Behind a row of four mains outlets, 24.4 mm apart, three live or earthed brass rails must be held in place and covered. Take zero at the row's middle on the outlet block's rear face, with y along the row: the rails are 0.8 mm thick, 83.2 mm long and on edge, centred at x −5.45, 1.55 and 8.55 and y −2, 2 and −2, with their back edges at 9.4 mm depth, and at the first and last outlets each has a tab, 6.3 mm wide, that must come out behind for a push-on terminal. The block offers pairs of springy lugs at x ±14.8, 2 mm to the −y side of each outlet's centre, with windows 5.5 mm wide from 7.35 to 10.85 mm depth; pushing in a plug may load the rails backwards with 50 N, V-0 plastic is required, and we need 20,000 a year.

A tray does the holding and the covering together, moulded in PA6-GF30 V0. It is 29.4 mm wide and 93.2 mm long. Its floor is 1.2 mm thick and starts at 9.4 mm depth, so the rails bear on it directly when a plug is pushed in. Walls of 1.2 mm between the three troughs separate the poles.

The rails are long and thin, and all three have to enter at once. A rib at each outlet therefore has V-notches, 3.4 mm wide at the mouth, that lead each rail into a 1 mm seat. Slots of 1 by 7.3 mm in the floor let the tabs through.

Eight hooks, 5 mm wide and 1 mm proud, spread the lugs by about 0.8 mm and spring into their windows with 0.25 mm of play. They are widest at the tray's back and slope towards its open side, as do the drafted walls, so a plain two-plate mould releases them without slides.

CAD program (CadQuery, mm):

```python
"""Quad retainer. Its back is z = 0; the open side, at z = 10.6, lies against the outlet block's rear face, so depth is 10.6 - z."""

import cadquery as cq

POLES = {"line": (7, -2), "earth": (0, 2), "neutral": (-7, -2)}
PITCH = 24.4
WALL = 1.2
DRAFT = 0.5
INSIDE_R = 0.5
CLIP_Y = -2
PLAY = 0.1
STRIP = 0.8
TAB_W = 6.3
CORNER_R = 0.4  # of stamped outlines
U_GAP = 2.3
NECK_L = 0.9
TAIL_X = (U_GAP + STRIP) / 2
RAIL_W = 8.5
RAIL_BACK = NECK_L + RAIL_W
TRAY, TRAY_H, TRAY_R = (29.4, 20), RAIL_BACK + WALL, 2
RIB_H, NOTCH_SEAT, NOTCH_MOUTH = 5, 1.5, 3.4
HOOK = 1
HOOK_W = 5
HOOK_L = 3
HOOK_LAND = 0.6


def span(ways):
    return (ways - 1) * PITCH


def spots(ways):
    return [(0, i * PITCH - span(ways) / 2) for i in range(ways)]


def tab_rows(ways):
    return sorted({-span(ways) / 2, span(ways) / 2})


ways = 4

side, length, seat = TRAY[0] / 2, span(ways) + TRAY[1], STRIP / 2 + PLAY
walls = [WALL / 2 - side, POLES["neutral"][0] / 2 + TAIL_X, POLES["line"][0] / 2 + TAIL_X, side - WALL / 2]

outline = cq.Sketch().rect(TRAY[0], length).vertices().fillet(TRAY_R).reset()
tray = cq.Workplane("XY").placeSketch(outline).extrude(TRAY_H, taper=DRAFT)

for left, right in zip(walls, walls[1:]):
    mouth = cq.Sketch().rect(right - left - WALL, length - 2 * WALL).vertices().fillet(TRAY_R - WALL).reset()
    pocket = (
        cq.Workplane("XY", origin=((left + right) / 2, 0, TRAY_H))
        .placeSketch(mouth)
        .extrude(-RAIL_BACK, taper=DRAFT)
        .faces("<Z")
        .edges()
        .fillet(INSIDE_R)
    )
    tray = tray.cut(pocket)

ribs = (
    cq.Workplane("XY", origin=(0, 0, WALL))
    .pushPoints(spots(ways))
    .rect(TRAY[0] - WALL, WALL)
    .extrude(RIB_H, taper=DRAFT)
)
tray = tray.union(ribs)

for x, _ in POLES.values():
    notch = (
        cq.Workplane("XZ", origin=(x + TAIL_X, 0, WALL))
        .polyline([
            (-seat, 0),
            (seat, 0),
            (seat, NOTCH_SEAT),
            (NOTCH_MOUTH / 2, RIB_H),
            (-NOTCH_MOUTH / 2, RIB_H),
            (-seat, NOTCH_SEAT),
        ])
        .close()
        .extrude(span(ways) / 2 + WALL, both=True)
    )
    tray = tray.cut(notch)

slots = (
    cq.Workplane("XY")
    .pushPoints([(x + TAIL_X, y + row) for row in tab_rows(ways) for x, y in POLES.values()])
    .rect(2 * seat, TAB_W + 2 * (CORNER_R + PLAY))
    .extrude(WALL)
)
tray = tray.cut(slots)

for _, row in spots(ways):
    hook = (
        cq.Workplane("XZ", origin=(0, row + CLIP_Y, 0))
        .polyline([
            (side - WALL / 4, 0),
            (side + HOOK, 0),
            (side + HOOK, HOOK_LAND),
            (side - WALL / 4, HOOK_L),
        ])
        .close()
        .extrude(HOOK_W / 2, both=True)
    )
    tray = tray.union(hook).union(hook.mirror("YZ"))

result = tray
```
